Each arm of our drone plugs into the body by a spigot. 1,200 a year; crews fit them by hand, in rain.

Datum: the seat plane, z outward along the arm. The body's socket, of bare 6061, has a 30 mm H7 bore from z = -6.4 to -35, a mouth 41 mm wide and 5 mm deep, and an end face out to 44.6 mm. A 3 mm key pin stands 2.1 mm into the bore at z = -19. A captive M46 collar pulls on the spigot from z = 3 with a lip of 42.1 mm bore; its inside is 46.4 mm there. The joint must keep water out.

On the arm's side, a plastic shell with a 41.8 mm bore covers z = 5.5 to 22 and has four radial M3 screws at z = 19, at 45° to the key. The load runs in a carbon tube, 25 mm outside and 23 inside, which starts at z = -31.5. A plug insert bears on the spigot's tip at z = -33.

Worst load: 38 N across the arm, 252 mm out.

The seat carries 38 N x 252 mm = 9.6 N m, and the fit must stay free for years of plugging. I turn the spigot from 6061 tube. Left bare, like the socket, it would gall, aluminium on aluminium, and the fit would not stay free. So it is hard anodised 25 µm thick, with the tapped holes plugged. Half of the coat grows outward: the nose is turned to 29.935 mm and the key slot milled to 3.085, and the coat brings them to 29.96 and 3.06, the sizes in the model. The coat is left unsealed, so that the glue holds on it.

The 33 mm long nose is 29.96 mm across, a sliding fit. The carbon tube is glued into a 25.1 mm bore in the nose, against a lip at the tip, so the load passes directly from tube to socket. A 44 mm flange, 3 mm thick, takes the collar's pull. An O-ring 27 x 1.5 sits in a groove at z = -9. The wall there is 1.25 mm, and 9.6 N m gives only about 15 MPa.

The key slot is 3.06 mm wide and flared at the tip, so it finds the pin about 15 mm before the seat; the insert takes its angle from the same slot. Behind the flange a 41.7 mm sleeve is glued into the shell and tapped for the four screws. Between its glue lands it is turned down to save weight.

The model, in build123d:

```python
"""Spigot, with its finished sizes, over a hard anodised coat 0.025 thick; before it, the nose is turned to 29.935 and the key slot milled to 3.085."""

from functools import cache
from build123d import *

ROOT_R, SEAT_D, SEAT_END, SEAT_PLAY = 22, 41.8, 22, 0.1  # the shell's outside radius and its bore; the sleeve's end, and its play for glue
RADIAL_AT = 19
SOCKET_BORE = 30
NOSE_L = 33
FLANGE_D = 44
FLANGE_T = 3
SPAR = (25, 23)
SPAR_AT = -31.5
SEAL_AT, SEAL_GROOVE = -9, (27.6, 2)  # for an O-ring 27 x 1.5
KEY_D = 3
KEY_PLAY = 0.06
DOWN = (Align.CENTER, Align.CENTER, Align.MAX)
CUT = Mode.SUBTRACT


def outline(points, plane=Plane.XZ):
    """A face through points; a list among them is one smooth curve."""
    edges, runs = [], [p if isinstance(p, list) else [p] for p in points]
    for run, after in zip(runs, runs[1:] + runs[:1]):
        spots = [plane.from_local_coords(p) for p in run]
        if len(run) > 1:
            edges.append(Edge.make_spline(spots))
        edges.append(Edge.make_line(spots[-1], plane.from_local_coords(after[0])))
    return Face(Wire(edges))


def rounded(points, plane=Plane.XY):
    """A polygon; a third number is that corner's radius."""
    face = outline([p[:2] for p in points], Plane.XY)
    for x, y, r in (p for p in points if len(p) == 3):
        face = face.fillet_2d(r, [face.vertices().sort_by_distance((x, y, 0))[0]])
    return plane * (face if face.normal_at().Z > 0 else -face)


def turned(*profiles):
    """A half section from profiles of (diameter, z)."""
    return outline([(d / 2, z) for profile in profiles for d, z in profile])


def drill(places, d, depth):
    """Holes that go in along each place's -z."""
    with Locations(*places):
        Cylinder(d / 2, depth, align=DOWN, mode=CUT)


def circle_of(r, count, z=0, start=0):
    return [Rot(0, 0, start + 360 * k / count) * Pos(r, 0, z) for k in range(count)]


def radial(z, r=ROOT_R):
    return [place * Rot(0, 90, 0) for place in circle_of(r, 4, z, 45)]


GLUED_D = SEAT_D - SEAT_PLAY
SCREW_LAND = RADIAL_AT - 3
NOSE_D, SPAR_SEAT_D, NOSE_LIP_D = SOCKET_BORE - 0.04, SPAR[0] + SEAT_PLAY, SPAR[1] + 0.5  # the nose has 0.04 to 0.06 play in the socket's H7 bore
SPIGOT_NOSE = [(NOSE_D - 1.2, -NOSE_L), (NOSE_D, 1 - NOSE_L), (NOSE_D, 0), (FLANGE_D - 0.6, 0), (FLANGE_D, 0.3)]
SPIGOT_SEAT = [(FLANGE_D, FLANGE_T - 0.2), (FLANGE_D - 0.4, FLANGE_T), (GLUED_D, FLANGE_T), (GLUED_D, SEAT_END - 0.5), (GLUED_D - 1, SEAT_END)]
SPIGOT_WAIST, NOSE_WAIST = (38.7, (8, SCREW_LAND)), (SEAL_GROOVE[0], (-16, -11.5))
SPIGOT_IN = [(37.3, SEAT_END), (36.7, SEAT_END - 0.3), (36.7, 2), (SPAR_SEAT_D + 1, 2), (SPAR_SEAT_D, 1.5), (SPAR_SEAT_D, SPAR_AT), (NOSE_LIP_D, SPAR_AT), (NOSE_LIP_D, -NOSE_L)]


def groove(d, between):
    revolve(turned([(d, between[0]), (2 * d, between[0]), (2 * d, between[1]), (d, between[1])]), Axis.Z, mode=CUT)


def key_slot():
    """Seen from the key's side; open, with a flare, at the nose's tip."""
    half, end = (KEY_D + KEY_PLAY) / 2, KEY_D / 2 + 0.5 - RADIAL_AT
    side = [(half + 1, -NOSE_L - 4, 1.3), (half + 1, -NOSE_L), (half, 1.5 - NOSE_L), (half, end, 1.3)]
    return rounded(side + [(-p[0], *p[1:]) for p in side[::-1]], Plane.YZ)


@cache
def make_spigot():
    d, w = SEAL_GROOVE
    with BuildPart() as part:
        revolve(turned(SPIGOT_NOSE, SPIGOT_SEAT, SPIGOT_IN), Axis.Z)
        groove(d, (SEAL_AT - w / 2, SEAL_AT + w / 2))
        groove(*SPIGOT_WAIST)
        groove(*NOSE_WAIST)
        drill(radial(RADIAL_AT), 3, 7)
        extrude(key_slot(), NOSE_D, dir=(-1, 0, 0), mode=CUT)
    return part.part


result = make_spigot()
```
